The raw front edge of a cabinet's upright, 18 mm wide, has to be covered over the cabinet's full height of 640 mm, including the front ends of the edgings on the upright's top and bottom. Hands and the things being put away brush against it every day in a dry room. The closed door's rear face stands 3 mm in front of the raw edge, and comes up to 1.6 mm nearer when the door is pressed to release its catch; 100,000 covers are needed a year.

The pressed door leaves 1.4 mm in front of the raw board, so the cover can't be thick. I make it 1 mm, which keeps about 0.4 mm clear at full press.

It is ABS, extruded as a flat strip and cut to 640 mm, so that one length also hides the ends of the top and bottom edgings. ABS takes knocks that would chip a painted board edge, and it glues on with hot melt. The strip is 18 mm wide, flush with both faces of the upright. Its two long outer corners are bevelled by 0.4 mm, so no sharp edge meets the hand. The section is constant and the ends are square.

The part in OpenSCAD (millimetres):

```openscad
// Side band.

$fn = 96;

HEIGHT = 640;
BOARD = 18;
// ABS edge band, drawn as the edge bander leaves it, trimmed flush
BAND = 1;
BAND_EASE = 0.4;

length = HEIGHT;

module band_section() {
    polygon([
        [BAND, 0],
        [BAND_EASE, 0],
        [0, -BAND_EASE],
        [0, BAND_EASE - BOARD],
        [BAND_EASE, -BOARD],
        [BAND, -BOARD]
    ]);
}

rotate([90, 0, 90])
    linear_extrude(height = length, center = true)
        band_section();
```
